This part forms the side walls of a bench heater-shaker for laboratory tubes, between its steel floor and its cover. In mm; x, y from the plan's middle, z from the bench.
- Outline at z 4: 200 x 235, rear corners R25. Forward of y −20 the sides curve in at R345 to front corners R32. All faces lean in 2.5°, flush with the cover.
- Cover's edge: an arc through (y,z) = (−120,58.3), (−73,85.5), (−32,119.5), then level. Behind y −78 it has a rebate 1.5 high, 1.4 inside its outer face.
- Floor: z 7 to 9, edge 1.9 inside the outline. Four posts pull the cover toward it.
- A steel back, 124 wide, stands 3.3 inside the rear face; its connectors need x ±56 free up to z 51.8.
- Mains parts inside; wiped with 70% ethanol.
- No slanted slides; 3,000 a year.

An open sleeve fills the space between floor and cover. It is injection moulded in ABS V0, flame retardant because mains parts lie inside.

The 3 mm walls lean 2.5° on both faces, so one core rises through the sleeve and no slide is needed. The notch for the connectors is open at the foot and narrows from 118 to 114 mm, so the same core forms it. The 124 mm steel back overlaps it by 3 mm or more on each side.

Below z 9 the wall is only 1.4 mm thick. The step above stands on the floor, and the thin edge hides the floor's rim with about 0.3 mm of play.

At the sides and back a lip, 1.4 mm thick and 1.5 mm high, enters the cover's rebate with 0.2 mm of play and locates the cover. The outer edge stops 0.4 mm short of the cover, so the inner part of the wall takes the clamping. The posts' pull holds the sleeve, which therefore has no screws or bosses.

The part in OpenSCAD (millimetres):

```openscad
// Lower shell.

$fn = 96;
eps = 0.01;

width = 200;
depth = 235;
foot_z = 4;
top_z = 124;
wall = 3;
wall_draft = 2.5;
front_r = 32;
side_r = 345;  // the sides sweep in toward the front
side_y = -20;
rear_r = 25;
seam_z = 119.5;
seam_gap = 0.4;
seam_arc = [[-120, 58.3], [-73, 85.5], [-32, seam_z]];
lip_h = 1.5;  // the shell's lip runs round sides and back
lip_t = 1.4;
lip_play = 0.2;
lip_y = -78;
chassis_z = 7;
chassis_t = 2;
floor_z = chassis_z + chassis_t;
back_notch = [116, 52];

function arc(centre, r, from, to, n = $fn / 3) =
    [for (i = [0 : n]) let (a = from + (to - from) * i / n)
        centre + r * [cos(a), sin(a)]];

// Centre of the circle through three points
function arc_centre(a, b, c) =
    let (d = 2 * (a.x * (b.y - c.y) + b.x * (c.y - a.y) + c.x * (a.y - b.y)))
    [(a * a) * (b.y - c.y) + (b * b) * (c.y - a.y) + (c * c) * (a.y - b.y),
     (a * a) * (c.x - b.x) + (b * b) * (a.x - c.x) + (c * c) * (b.x - a.x)] / d;

// The outline at the foot of the shell
module plan(inset) {
    turn = asin((side_y + depth / 2 - front_r) / (side_r - front_r));
    side_centre = [width / 2 - side_r, side_y];
    front_centre = side_centre + (side_r - front_r) * [cos(turn), -sin(turn)];
    rear_centre = [width / 2 - rear_r, depth / 2 - rear_r];
    half = concat(
        arc(front_centre, front_r - inset, -90, -turn),
        arc(side_centre, side_r - inset, -turn, 0),
        arc(rear_centre, rear_r - inset, 0, 90)
    );
    hull() {
        polygon(half);
        mirror([1, 0]) polygon(half);
    }
}

// The drafted body between two heights; inset is measured at the foot
module walls(inset, from = foot_z, to = top_z) {
    hull() {
        translate([0, 0, from])
            linear_extrude(eps) plan(inset + (from - foot_z) * tan(wall_draft));
        translate([0, 0, to - eps])
            linear_extrude(eps) plan(inset + (to - foot_z) * tan(wall_draft));
    }
}

// All that lies lower than drop under the seam
module under_seam(drop) {
    centre = arc_centre(seam_arc[0], seam_arc[1], seam_arc[2]);
    start = seam_arc[0] - centre;
    end = seam_arc[2] - centre;
    translate([0, 0, -drop])
        rotate([90, 0, 90])
            linear_extrude(2 * width, center = true)
                polygon(concat(
                    arc(centre, norm(start), atan2(start.y, start.x), atan2(end.y, end.x)),
                    [[depth, seam_z], [depth, -top_z], [-depth, -top_z], [-depth, seam_arc[0].y]]
                ));
}

module lip(play) {
    intersection() {
        walls(lip_t + play);
        under_seam(-lip_h);
        translate([-width, lip_y + play, 0]) cube([2 * width, 2 * depth, 2 * top_z]);
    }
}

difference() {
    union() {
        intersection() {
            walls(0);
            under_seam(seam_gap);
        }
        intersection() {
            walls(lip_t + lip_play);
            under_seam(0);
        }
        lip(lip_play);
    }
    walls(wall, from = foot_z - 1);
    walls(lip_t, from = foot_z - 1, to = floor_z);  // rebate for the chassis

    // the chassis shows its back here
    notch_foot = back_notch[0] / 2 + 1;
    notch_top = notch_foot - back_notch[1] / tan(88);
    translate([0, depth, 0])
        rotate([90, 0, 0])
            linear_extrude(depth)
                polygon([
                    [-notch_foot, 0], [notch_foot, 0],
                    [notch_top, back_notch[1]], [-notch_top, back_notch[1]]
                ]);
}
```
